A latch holds a casting reel's clutch slide in against up to 15 N until the crank turns. From its pivot (x, y in mm), a post with a 3.2 mm neck under a 6 mm collar 1.4 mm above the base plate, the held slide's catch face runs from (9.5, -1.5) to (9.7, -0.6) and pushes toward +x, while a spring's hook presses toward -y at (7.5, 3). Pins 2 mm thick, whose ends pass 0.2 mm above the plate, circle (-17.5, 17.5) at 9 mm radius in either direction; they must lift the latch off the 0.9 mm catch, yet miss it when it rests 9 degrees further out. Each reel uses two, one of them turned over, so 60,000 a year, in a greased but unsealed housing.

Since the piece is also used turned over, it has to be flat and work from both faces. I blank it from 1.2 mm stainless 304 in one stroke of a compound die, then tumble and passivate it. That leaves 0.2 mm of play under the collar, and a 3.4 mm hole turns freely on the neck.

The hook's face leans with the catch, 0.2 mm in 0.9. The pull lies below the pivot, so on a square face it would tend to swing the hook out; the lean draws it in. The bar behind the hook is 2.6 mm deep and sees about 35 MPa at 15 N.

A tail runs the other way to a rounded, three-cornered nose, which a pin can cam aside from either direction. The nose reaches 2 mm into the pins' sweep. That turns the latch about 7 degrees and lifts the hook 1.2 mm, enough to clear the catch. At rest the nose clears the pins by 0.5 mm.

The part in CadQuery (millimetres):

```python
"""Latch. As it lies when latched, about its pivot."""

from math import acos, atan2, cos, degrees, dist, radians, sin
import cadquery as cq


def polar(r, angle, centre=(0, 0)):
    return centre[0] + r * cos(radians(angle)), centre[1] + r * sin(radians(angle))


PLAY = 0.2
BREAK = 0.2  # radius of the bar's punched corners
STRIP = 1.2  # sheet thickness
POST_NECK_D = 3.2
LATCH_HUB_D = 7.2
LATCH_TAIL = (-14.5, 5.2)
LATCH_TAIL_D = 3.2
LATCH_BAR = (0.4, 3)
LATCH_NOSE, LATCH_NOSE_R = [(-14, 4.6), (-16, 8.8), (-19.6, 7.4)], 0.8  # a trip pin cams it out from either side
HOOK_AT, HOOK_W, CATCH, UNDERCUT = (9.5, -1.5), 2.2, 0.9, 0.2


def link(d0, d1, end):
    """Two rounds, one at the origin and one at end, joined by their tangents."""
    way, spread = degrees(atan2(end[1], end[0])), degrees(acos((d0 - d1) / 2 / dist((0, 0), end)))
    return (
        cq.Workplane("XY")
        .moveTo(*polar(d0 / 2, way + spread))
        .threePointArc(polar(d0 / 2, way + 180), polar(d0 / 2, way - spread))
        .lineTo(*polar(d1 / 2, way - spread, end))
        .threePointArc(polar(d1 / 2, way, end), polar(d1 / 2, way + spread, end))
        .close()
    )


(x, y), (low, high) = HOOK_AT, LATCH_BAR
bar = (
    cq.Workplane("XY")
    .polyline([
        (0, low), (x + UNDERCUT * (low - y) / CATCH, low), (x, y),
        (x + HOOK_W, y), (x + HOOK_W, high), (0, high),
    ])
    .close()
    .extrude(STRIP)
    .edges("|Z")
    .fillet(BREAK)
)
nose = cq.Workplane("XY").polyline(LATCH_NOSE).close().offset2D(LATCH_NOSE_R).extrude(STRIP)

result = (
    link(LATCH_HUB_D, LATCH_TAIL_D, LATCH_TAIL)
    .extrude(STRIP)
    .union(bar)
    .union(nose)
    .cut(cq.Workplane("XY").circle((POST_NECK_D + PLAY) / 2).extrude(STRIP))
)
```
